Three of these a year close the inner knee hinge of a leg orthosis on the side that faces the other leg. All positions are from the pivot axis, with the knee straight. A steel sleeve, tapped M5, ends flush with the piece's inner face, and a screw from outside draws the piece onto it. A side bar 19 mm wide lies against the same face, its centreline 14 mm to the front. It starts 14 mm above the axis and bends outward from 47 mm. Two M5 screws come through the bar from the leg's side, 21 and 36 mm up, and stand 5 mm proud of it. A swinging tongue of 13 mm radius, with a 19 mm thrust washer, runs behind the piece and tilts against it with about 15 N m. Trousers brush past at every step.

This is one cheek of a fork, so it must be stiff, flat inside and smooth outside. I mill it from 7075-T6 flat bar, 6 mm thick.

The lower end is a 14 mm radius about the pivot, which covers the tongue and backs the whole thrust washer. From there the outline runs forward to a 23 mm wide upright over the bar. It stops 45 mm above the axis, 2 mm short of the bar's outward bend. An 8 mm fillet eases the inner corner between the two.

The bar screws arrive from the leg's side, so I tap the piece itself: 6 mm of thickness takes their 5 mm, and no nut or screw end stands out. The pivot screw has a 5.2 mm clearance hole. A 3 mm radius round the outer edge keeps it from catching on cloth or the other leg.

The model, in FreeCAD:

```python
"""Medial knee head."""

import math
import FreeCAD as App
import Part
from FreeCAD import Vector

PIVOT_HOLE = 5.2
KNEE_OFFSET = 14
CHEEK_W, CHEEK_TOP, CHEEK_R, CHEEK_ROUND, OUTER_CHEEK_T = 23, 45, 14, 3, 6
BAR_SCREWS = (21, 36)
BAR_THREAD = 5


def belt_angle(lobe0, lobe1):
    """Direction from the centres to the touch points of a belt running clockwise round circles (x, y, radius)."""
    (x0, y0, r0), (x1, y1, r1) = lobe0, lobe1
    return math.atan2(y1 - y0, x1 - x0) + math.acos((r0 - r1) / math.hypot(x1 - x0, y1 - y0))


def on_circle(x, y, r, angle):
    return Vector(x + r * math.cos(angle), y + r * math.sin(angle), 0)


def cheek_outline():
    """About the pivot, y up; the bar lies toward +x."""
    x, r = KNEE_OFFSET, CHEEK_W / 2
    pivot, low, high = (0, 0, CHEEK_R), (x, 6, r), (x, 14, r)
    under = belt_angle(low, pivot)
    over = belt_angle(pivot, high)

    # inner corner between the belt and the side of the bar
    fillet = 8
    fx = x - r - fillet
    fy = (CHEEK_R + fillet - fx * math.cos(over)) / math.sin(over)

    p1 = on_circle(*pivot, under)
    p2 = on_circle(*pivot, over)
    p3 = on_circle(fx, fy, fillet, over - math.pi)
    p4 = Vector(x - r, fy, 0)
    p5 = Vector(x - r, CHEEK_TOP - r, 0)
    p6 = Vector(x + r, CHEEK_TOP - r, 0)
    p7 = Vector(x + r, 6, 0)
    p8 = on_circle(*low, under)
    curves = [
        Part.Arc(p1, Vector(-CHEEK_R, 0, 0), p2),
        Part.LineSegment(p2, p3),
        Part.Arc(p3, on_circle(fx, fy, fillet, (over - math.pi) / 2), p4),
        Part.LineSegment(p4, p5),
        Part.Arc(p5, Vector(x, CHEEK_TOP, 0), p6),
        Part.LineSegment(p6, p7),
        Part.Arc(p7, on_circle(*low, under / 2), p8),
        Part.LineSegment(p8, p1),
    ]
    return Part.Face(Part.Wire([c.toShape() for c in curves]))


def cheek_screws():
    return [(KNEE_OFFSET, up) for up in BAR_SCREWS]


part = cheek_outline().extrude(Vector(0, 0, OUTER_CHEEK_T))
top_edges = [e for e in part.Edges if e.CenterOfMass.z > OUTER_CHEEK_T - 0.01]
part = part.makeFillet(CHEEK_ROUND, top_edges)
part = part.cut(Part.makeCylinder(PIVOT_HOLE / 2, 20, Vector(0, 0, -10)))
for x, y in cheek_screws():
    part = part.cut(Part.makeCylinder(BAR_THREAD / 2, 20, Vector(x, y, -10)))

result = part
Part.show(result)
```
